- Output wheel of a self-locking drive in a prosthetic hand. There are two in each hand, 400 a year.
- Worm: hardened steel, single start, right-handed, normal module 0.7, pitch diameter 8.2 mm, lead angle 4.9°, 13.93 mm from the wheel's axis. Ratio 28.
- Shaft: 5 mm hexagon. No play is allowed between wheel and shaft.
- One wheel turns 80° and must meet a hard stop 2° past each end. Its stop is a fixed 3 mm pin, parallel to the shaft and 7.6 mm from it, 114° round from the worm.
- The other turns 180° and has its stops elsewhere; the same piece should serve both.
- The first wheel shares its shaft, the countershaft, with three gears. A pin through 3.5 mm holes in all four holds them in step while the shaft goes in. It runs 5.7 mm from the shaft's axis, 30° round from the worm, the other way from the stop pin.
- It drops sideways into a milled slot with corners of 1.7 mm radius; the tighter of the two slots is 6.2 mm wide.
- Torque 2.2 N m at peak; 0.5 N m against the stop.

A worm slides on its wheel all the time, so the wheel is phosphor bronze against the worm's hard steel. It is hobbed with a copy of the worm, which hollows the teeth by up to 0.67 mm, at the rims; the program draws only the first 0.35 mm of that. They then touch along lines and share the 224 N better.

The face is 5 mm wide, with a 1 mm hub on one side. Both rims are chamfered 0.5 mm to pass the slot's round corners.

The stop is built in: a gap in the rim lets the pin sweep 84°, and its ends are the stops. It costs about 100° of teeth. The 260° that remain are also enough for the wheel that turns 180°, if its gap is set away from the worm.

An M2.5 set screw bears on a flat of the shaft and takes up the 0.03 mm in the broached hexagon. It comes out through the gap's floor, 5.2 mm from the axis, and passes under the stop pin. A 3.5 mm hole lets a pin hold the wheel in position at assembly.

The part in CadQuery (millimetres):

```python
"""Worm wheel, its shaft along z and its hub below. At 0° of FINGER_RANGE the worm lies on +x; the stop pin, 114° from it, is at 360 - 114 = 246°."""

import cadquery as cq
from math import acos, atan, cos, degrees, pi, radians, sin, sqrt, tan

HEX = 5
HEX_PLAY = 0.03
HUB_SCREW = 2.5
HUB_SCREW_L = 3
HUB_SCREW_ANGLE = 210
HARD_PIN = 3
OVERRUN = 2  # each drive has a hard stop so many degrees past both ends of its range, and finds its zero on one
RIGGING_D, RIGGING_R, RIGGING_ANGLE = 3.5, 5.7, 30  # a pin through these holes holds the countershaft's gears in step while it goes in
LEAD_IN = 0.3
HUB_R = 4.3  # of the wheel's hub
CORNER = 1.7
WORM_MODULE = 0.7
LEAD_ANGLE = 4.9
WHEEL_TEETH, WHEEL_R, WHEEL_FACE, WHEEL_HUB, THROAT = 28, 10.65, 5, 1, 0.35  # the teeth are drawn hollowed by so much at most; the hob reaches 0.67 at the rims
RIM_CHAMFER = 0.5  # the teeth's ends pass the round corners of the wheel's slot
BACKLASH = 0.04
PRESSURE_ANGLE = 20
WORM_PITCH_D = WORM_MODULE / sin(radians(LEAD_ANGLE))
HOB_R = WORM_PITCH_D / 2 + 1.25 * WORM_MODULE  # the wheels' hob is a copy of the worm
FINGER_RANGE = [-5, 75]
STOP_ANGLE = 246
GAP_FLOOR_R = 5.2  # the wheel's set screw stands out of this floor, and passes under the pin


def polar(radius, angle, about=(0, 0)):
    return about[0] + radius * cos(radians(angle)), about[1] + radius * sin(radians(angle))


def pitch_r(module, teeth, helix=0):
    return module * teeth / cos(radians(helix)) / 2


def screw_hole(z=0, angle=HUB_SCREW_ANGLE, d=HUB_SCREW, length=HUB_SCREW_L):
    """The thread for a set screw that bears on a flat of the shaft"""
    mouth = cq.Plane(
        origin=(*polar(HEX / 2 + length, angle), z),
        xDir=(0, 0, 1),
        normal=(*polar(-1, angle), 0),
    )
    return cq.Workplane(mouth).circle(d / 2).extrude(length + LEAD_IN)


def gear_outline(module, teeth, helix, tip, z, shift=0):
    """The section of an involute gear at a height z; at z = 0 it has a tooth on +x."""
    r = pitch_r(module, teeth, helix)
    pressure = atan(tan(radians(PRESSURE_ANGLE)) / cos(radians(helix)))
    base, root = r * cos(pressure), r + shift - 1.25 * module

    def half_tooth(radius):
        roll = acos(min(base / radius, 1))
        return degrees(pi / (2 * teeth) + (shift * tan(pressure) - BACKLASH / 2) / r + tan(pressure) - pressure - tan(roll) + roll)

    radii = [root + (tip - root) * k / 5 for k in range(6)]
    pitch = 360 / teeth
    section = cq.Workplane("XY").moveTo(*polar(root, -half_tooth(root)))
    for k in range(teeth):
        at = 360 * k / teeth
        rise, fall = ([polar(q, at + way * half_tooth(q)) for q in radii] for way in (-1, 1))
        section = (
            section.spline(rise[1:], includeCurrent=True)
            .threePointArc(polar(tip, at), fall[-1])
            .spline(fall[-2::-1], includeCurrent=True)
            .threePointArc(polar(root, at + pitch / 2), polar(root, at + pitch - half_tooth(root)))
        )
    turn = degrees(z * tan(radians(helix)) / r)
    return section.close().val().moved(cq.Location((0, 0, z), (0, 0, 1), turn))


def throat_rise(z):
    """How much further out a worm wheel's teeth stand, so far from its middle."""
    return min(HOB_R - sqrt(HOB_R**2 - z**2), THROAT)


def throated():
    """A worm wheel's teeth, hollowed to the worm so that they touch it along lines"""
    levels = [WHEEL_FACE * k / 6 for k in range(-3, 4)]
    half, edge = WHEEL_FACE / 2, WHEEL_R - RIM_CHAMFER
    teeth = cq.Solid.makeLoft(
        [gear_outline(WORM_MODULE, WHEEL_TEETH, LEAD_ANGLE, WHEEL_R, z, throat_rise(z)) for z in levels]
    )
    rims = (
        cq.Workplane("XZ")
        .polyline([(0, -half - 1), (edge - 1, -half - 1), (edge + half, 0), (edge - 1, half + 1), (0, half + 1)])
        .close()
        .revolve(360, (0, 0, 0), (0, 1, 0))
    )
    return cq.Workplane(obj=teeth).intersect(rims)


def stop_gap():
    """What the stop pin sweeps in a worm wheel over the fingers' range"""
    ends = STOP_ANGLE - FINGER_RANGE[1] - OVERRUN, STOP_ANGLE - FINGER_RANGE[0] + OVERRUN
    first, last = ([polar(HARD_PIN / 2, end + side, polar(r, end)) for r in (2, 20)] for end, side in zip(ends, (-90, 90)))
    floor = cq.Workplane("XY").circle(GAP_FLOOR_R).extrude(WHEEL_FACE, both=True)
    return (
        cq.Workplane("XY")
        .polyline([*first, *last[::-1]])
        .close()
        .extrude(WHEEL_FACE, both=True)
        .cut(floor)
        .edges("|Z")
        .fillet(CORNER)
    )


hub = cq.Workplane("XY", origin=(0, 0, -WHEEL_FACE / 2)).circle(HUB_R).extrude(-WHEEL_HUB)
broach = cq.Workplane("XY").polygon(6, 2 * (HEX + HEX_PLAY) / sqrt(3)).extrude(2 * WHEEL_FACE, both=True)
rigging_hole = (
    cq.Workplane("XY")
    .moveTo(*polar(RIGGING_R, RIGGING_ANGLE))
    .circle(RIGGING_D / 2)
    .extrude(2 * WHEEL_FACE, both=True)
)

wheel = (
    throated()
    .cut(stop_gap())
    .union(hub)
    .cut(broach)
    .cut(rigging_hole)
    .cut(screw_hole())
)

result = wheel
```
